Design a roller that guides three plastic strands, 3 mm thick and 11 mm apart, through a cooling bath without letting them touch or cross. It turns freely on a fixed 10 mm stainless axle, between stops at least 150.6 mm apart, and runs under water or dipping into it, with no lubrication. Strands pass at up to 35 m/min with a pull of a few newtons; their skin has been quenched by the time they arrive. An operator lays them in by hand and may want them further apart when a polymer is sticky. The yearly need is 160.

Acetal runs on wet stainless steel without grease or bearings and takes up little water, so the bore stays free. It is 10.2 mm, drilled halfway from each end because 150 mm is long for one drill.

The roller is 50 mm in diameter. Nine grooves at the strands' own 11 mm pitch, instead of three, let the operator spread the strands to 22, 33 or 44 mm apart. Each groove is 8 mm wide at the top and 4 mm deep with a 2 mm floor. A 3 mm strand lies on the floor with its top 1 mm under the rim, and the wide mouth makes it easy to lay in. At 35 m/min on the 42 mm floor the roller turns at about 265 rpm.

The length of 150 mm leaves at least 0.3 mm to each stop. Ground rod needs only facing, grooving and drilling.

CAD program (CadQuery, mm):

```python
"""Guide roller."""

import cadquery as cq


def row(count, pitch):
    return [(k - (count - 1) / 2) * pitch for k in range(count)]


STRANDS = row(3, 11)
ROLLER = (50, 150)
AXLE_D = 10


def spun(points):
    """Revolves a half section of (diameter, length along the axis)."""
    return (
        cq.Workplane("XZ")
        .polyline([(d / 2, z) for d, z in points])
        .close()
        .revolve(360, (0, 0, 0), (0, 1, 0))
    )


def make_roller():
    d, length = ROLLER
    grooves = [p for z in row(9, STRANDS[1] - STRANDS[0]) for p in ((d, z - 4), (d - 8, z - 1), (d - 8, z + 1), (d, z + 4))]
    return spun([(AXLE_D + 0.2, -length / 2), (d, -length / 2), *grooves, (d, length / 2), (AXLE_D + 0.2, length / 2)])


result = make_roller()
```
